Three status LEDs on a circuit board have to be seen through the roof of a closed ABS case, which is built 10,000 times a year. Measured from the board's top under the middle LED, the LEDs lie 5 mm apart along x and are up to 0.8 mm high; above each is a vertical 1.4 mm hole in a 1.5 mm thick roof, whose outer face is 6.5 mm up at the row and falls 14.6° towards +y. The board is free of other parts over 20 x 5 mm around the middle LED, and whatever fills the holes must stay put when a finger presses on the case.

I join three pins with one bar, so a single clear PC moulding goes in with one push instead of three.

Each pin starts 1.2 mm above the board, clear of its LED, and is 2.2 mm across to gather light. It tapers to a 1.45 mm tip just under the roof. The tip presses into the 1.4 mm hole and ends 0.2 mm below the outer face, following its slope, so a finger meets the case first. Two feet, 4 mm wide, stand on the board and hold the pipe up if the press fit relaxes.

Each tip has a lead-in: a 0.3 mm long taper brings it down to 1.25 mm across at its end. At 1.45 mm right to their ends, 0.05 mm more than the holes, all three would catch on the rims instead of starting together. The taper finishes just below the low side of the sloping end, so the whole end enters the hole with 0.075 mm to spare all round. Below the taper, about 0.85 mm of each tip keeps its full 1.45 mm to grip the hole.

The bar is 17 mm long and 1.2 mm thick. The tool is polished and parts along the bar's underside.

There are two risks to test. The 0.05 mm interference is 3.6% of the hole, which is a lot for ABS. Some light will also leak along the bar to the neighbouring pins.

The part in FreeCAD (millimetres):

```python
"""Light pipe. Three tapered pins on a slim bar. Their tips are pressed into the pinholes; two feet stand on the board, at z = 0."""

import FreeCAD as App
import Part
from FreeCAD import Vector
from math import radians, sqrt, tan

WIDTH, HEIGHT, SIDE_R = 74, 14.5, 4.5
WALL = 1.5
DRAFT = 1
PINHOLE, LED_Y, LED_PITCH = 1.4, 26, 5
BOARD_T = 1.6
BOARD_Z = 3.1
BOARD_TOP = BOARD_Z + BOARD_T
PIPE_D, PIPE_TIP, PIPE_GAP, PIPE_SINK = 2.2, PINHOLE + 0.05, 1.2, 0.2  # light pipe
PIPE_END, PIPE_LEAD = PINHOLE - 0.15, 0.3  # lead-in, so that all three tips start together
BAR_Z, BAR_L, BAR_T, BAR_FOOT = 2, 17, 1.2, 4

reach, rise = WIDTH / 2 - SIDE_R, HEIGHT - 2 * SIDE_R
radius = (reach**2 + rise**2) / (2 * rise) + SIDE_R


def roof(y, inset=0):
    """Height of the arch at y."""
    return HEIGHT - radius + sqrt((radius - inset) ** 2 - y**2)


def block(length, width, height):
    """Block on the XY plane, centred on the origin, narrowing upwards by the draft."""
    x, y = length / 2, width / 2
    inset = height * tan(radians(DRAFT))
    wedge = Part.makeWedge(
        -x, 0, -y, -y + inset, -x + inset,
        x, height, y, y - inset, x - inset,
    )
    return wedge.rotated(Vector(0, 0, 0), Vector(1, 0, 0), 90)


neck = roof(LED_Y + PIPE_D / 2, WALL) - BOARD_TOP
low = roof(LED_Y + PIPE_TIP / 2, PIPE_SINK) - BOARD_TOP  # low side of a tip's sloping end
pins = [Vector(k * LED_PITCH, 0, 0) for k in (-1, 0, 1)]
ends = [Vector(s * (BAR_L - BAR_T) / 2, 0, BAR_Z) for s in (-1, 1)]

# bar, with its ends widened
bar = block(BAR_L, BAR_T, BAR_T).translated(Vector(0, 0, BAR_Z))
wide_end = block(BAR_T, BAR_FOOT, BAR_T)

# feet, narrowing down to the board
foot = block(BAR_T, BAR_FOOT, BAR_Z).rotated(Vector(0, 0, 0), Vector(1, 0, 0), 180)

# one pin, widest at the foot of the bar
profile = Part.makePolygon(
    [
        Vector(0, 0, PIPE_GAP),
        Vector(PIPE_D / 2 - (BAR_Z - PIPE_GAP) * tan(radians(DRAFT)), 0, PIPE_GAP),
        Vector(PIPE_D / 2, 0, BAR_Z),
        Vector(PIPE_TIP / 2, 0, neck),
        Vector(PIPE_TIP / 2, 0, low - PIPE_LEAD),
        Vector(PIPE_END / 2, 0, low),
        Vector(PIPE_END / 2, 0, neck + 2 * WALL),
        Vector(0, 0, neck + 2 * WALL),
        Vector(0, 0, PIPE_GAP),
    ]
)
pin = Part.Face(profile).revolve(Vector(0, 0, 0), Vector(0, 0, 1), 360)

pipe = bar.multiFuse(
    [wide_end.translated(spot) for spot in ends]
    + [foot.translated(spot) for spot in ends]
    + [pin.translated(spot) for spot in pins]
)

# the tips follow the arch
arch = Part.makeCylinder(
    radius - PIPE_SINK,
    2 * BAR_L,
    Vector(-BAR_L, -LED_Y, HEIGHT - radius - BOARD_TOP),
    Vector(1, 0, 0),
)

result = pipe.common(arch).removeSplitter()
Part.show(result)
```
